Two separate vacuum lines reach the turning beam of a glass lifter, and each must feed two suction cups, one on either side. This part splits them and must never connect the two circuits. It sits on a 60 × 30 mm steel pad with two M5 threads 40 mm apart along the beam. Fittings are G1/8 for 8 mm hose: two inlets facing away from the pad, and two outlets toward each end of the beam. The vacuum is up to 80 kPa below atmosphere, and 60 units are needed a year.

Two straight drillings in a solid block keep the circuits apart with metal, not seals. I saw the block from 60 × 25 mm aluminium bar, 50 mm long, then drill and tap it. Sixty a year would not repay a casting, and bar has no pores to leak through.

The galleries run the full 60 mm, 14 mm to each side of the centre. Each is drilled 8.8 mm from both ends, which is the core size for G1/8, so its two mouths are simply tapped 9 mm deep for the outlets. The inlet is drilled from the front into the gallery's middle. The two inlets stand 28 mm apart, which leaves room for a spanner between their fittings.

The fixing holes are 5.5 mm and pass between the galleries, 20 mm to each side of centre. About 6 mm of aluminium remains between a screw hole and the nearest thread. The block is left bare after tumbling.

The model, in build123d:

```python
"""Distributor. One gallery for each vacuum circuit."""

from build123d import *

X = Vector(1, 0, 0)
Y = Vector(0, 1, 0)
SIDES = (-1, 1)
UP = (Align.CENTER, Align.CENTER, Align.MIN)
PITCH = {3: 0.5, 4: 0.7, 5: 0.8, 6: 1, 8: 1.25, 10: 1.5, 12: 1.75, 16: 2}
CORE = {3: 2.5, 4: 3.3, 5: 4.2, 6: 5, 8: 6.8, 10: 8.5}
CLEAR = {3: 3.4, 4: 4.5, 5: 5.5, 6: 6.6, 8: 9, 10: 10.5}
G18 = (9.728, 0.907, 8.8)
DISTRIBUTOR = (25, 60, 50)
DISTRIBUTOR_BORE = (13, 14)
DISTRIBUTOR_SCREW_Y = 20


def hole(at, along, d, depth, **more):
    """A drilled hole; depth is that of its full diameter."""
    return dict(at=Vector(at), along=Vector(along), d=d, depth=depth, **more)


def tapped(at, along, size, depth, thread=None):
    """A tapped hole, metric or (major, pitch, core); without thread it is tapped right through."""
    major, pitch, core = size if isinstance(size, tuple) else (size, PITCH[size], CORE[size])
    return hole(at, along, core, depth, tap=major, pitch=pitch, tap_depth=thread or depth, blind=bool(thread))


def drill(holes):
    for h in holes:
        d = h.get("ream", h["d"])
        with Locations(Plane(h["at"], z_dir=h["along"])):
            Cylinder(d / 2, h["depth"], align=UP, mode=Mode.SUBTRACT)
            if "tap" in h:
                Cylinder(h["tap"] / 2, h["tap_depth"], align=UP, mode=Mode.SUBTRACT)
            if "countersink" in h:
                Cone(h["countersink"] / 2, d / 2 - 0.1, (h["countersink"] - d) / 2 + 0.1, align=UP, mode=Mode.SUBTRACT)
            if h.get("blind"):
                with Locations((0, 0, h["depth"])):
                    Cone(d / 2, 0, 0.3 * d, align=UP, mode=Mode.SUBTRACT)


DISTRIBUTOR_HOLES = [h for s in SIDES for h in (
    *(tapped((-DISTRIBUTOR_BORE[0], t * DISTRIBUTOR[1] / 2, s * DISTRIBUTOR_BORE[1]), -Y * t, G18, DISTRIBUTOR[1] / 2 + 1, 9) for t in SIDES),
    tapped((-DISTRIBUTOR[0], 0, s * DISTRIBUTOR_BORE[1]), X, G18, 11, 7), hole((0, s * DISTRIBUTOR_SCREW_Y, 0), -X, CLEAR[5], DISTRIBUTOR[0]))]

with BuildPart() as part:
    Box(*DISTRIBUTOR, align=(Align.MAX, Align.CENTER, Align.CENTER))
    drill(DISTRIBUTOR_HOLES)

result = part.part
```
